Inside the valve's tower the main spring needs a fixed floor, just above the diaphragm. Heights are from the floor's underside.

- It lies in a 156 mm bore, on a rubber bead of 140 to 148 mm, and the cover presses its rim from above, outside 138.5 mm.
- The spring, 70 mm outside and 57 inside, stands on it with up to 844 N and must be kept central.
- A nut with 32 mm flats slides 15 mm through the middle and must not turn; its hexagon reaches from 0 to 36.6 with the valve open.
- A 104 mm plate rises against the underside when the valve is open. Water from above must still reach the diaphragm outside that plate.

If someone fills the body to 350 kPa with the sensing tube shut, the diaphragm pushes up on it with all of that. 1,500 a year, in water.

Spinning makes this disc and its raised hub from one sheet of 2.5 mm stainless 304, without press tools. At 155 mm it drops into the bore.

The hub is 54 mm across and stands 8 above the plate, so it centres the spring by its inside. Its roof is broached to a 32.6 mm hexagon: the nut slides with 0.3 mm on each flat but can't turn.

Two 4 mm holes lie on a 120 mm circle, outside the 104 mm plate, and so stay open when that plate rests against the underside.

The spring bends the disc across a diameter with 844/π × (72 - 32) = 10.7 N m. On about 120 mm of sheet that is some 86 MPa. Pressure from below is the harder case. I estimate that it holds 400 kPa and yields from about 500, which has to be tested.

The part in CadQuery (millimetres):

```python
"""Spring support. The cap nut slides in its hexagon, so that setting doesn't twist the diaphragm."""

import math

import cadquery as cq

SUPPORT_D, SUPPORT_T, SUPPORT_HUB_D, SUPPORT_HUB_H, SUPPORT_HOLE, SUPPORT_AF, DAMPER_D, DAMPER_PCD = 155, 2.5, 54, 8, 33, 32.6, 4, 120

t, hub, high, rim = SUPPORT_T, SUPPORT_HUB_D, SUPPORT_HUB_H, SUPPORT_D

# The half section of the round piece, with its rounded corners
support = (
    cq.Workplane("XZ")
    .moveTo(SUPPORT_HOLE / 2, high)
    .lineTo(hub / 2 - 2 * t, high)
    .tangentArcPoint((t, -t))
    .lineTo(hub / 2 - t, 2 * t)
    .tangentArcPoint((2 * t, -2 * t))
    .lineTo(rim / 2, 0)
    .lineTo(rim / 2, t)
    .lineTo(hub / 2 + t, t)
    .tangentArcPoint((-t, t))
    .lineTo(hub / 2, high - t)
    .tangentArcPoint((-2 * t, 2 * t))
    .lineTo(SUPPORT_HOLE / 2, high + t)
    .close()
    .revolve(360, (0, 0, 0), (0, 1, 0))
)

socket = cq.Workplane("XY").polygon(6, SUPPORT_AF / math.cos(math.pi / 6)).extrude(high + t)
dampers = (
    cq.Workplane("XY")
    .pushPoints([(0, DAMPER_PCD / 2), (0, -DAMPER_PCD / 2)])
    .circle(DAMPER_D / 2)
    .extrude(high + t)
)

result = support.cut(socket).cut(dampers)
```
